- What it does: gives one gloved hand a hold on the steel push handle of a hospital cart.
- Handle: a painted round tube, 20 mm across. Measured from the handle's middle, it is straight from 61.5 to 297 mm, where a bend starts.
- A thumb paddle for the throttle swings beside it. The paddle's outer face is at 59.5 mm, and the thumb must reach it without the hand letting go.
- Load: about 150 N of push or pull per hand, and some twisting.
- Wiped with disinfectant several times a shift; indoor temperatures.
- It must not turn or creep along the tube.
- Two per cart, 400 a year.

A plain sleeve does this job, so I cut it from EPDM tube, which stands frequent washing. It needs no mould, and worn grips can be replaced from a length of stock, once that side of the handle is off the cart: the sleeve only goes on over the tube's inner end.

The bore is 20 mm, the size of the handle, and the sleeve is bonded on. Over the whole bore the bond has π × 20 × 146 = 9,170 mm², so 150 N along the tube is only 0.016 MPa.

A 3 mm wall brings the outside to 26 mm, thicker in the hand than the bare tube and soft at the surface. The length of 146 mm takes a gloved hand with room to shift. It also fits the straight part of the handle, leaving space beside the paddle and before the bend. The ends are cut square, with no grooves to hold dirt.

The part in OpenSCAD (millimetres):

```openscad
// Grip. z runs outward along the handle; z = 0 is the end beside the paddle, 75 mm from the handle's middle.

$fn = 96;

BAR_D = 20;
GRIP_D = 26;
GRIP_LENGTH = 146;
eps = 0.01;

difference() {
    cylinder(d = GRIP_D, h = GRIP_LENGTH);
    translate([0, 0, -eps])
        cylinder(d = BAR_D, h = GRIP_LENGTH + 2 * eps);
}
```
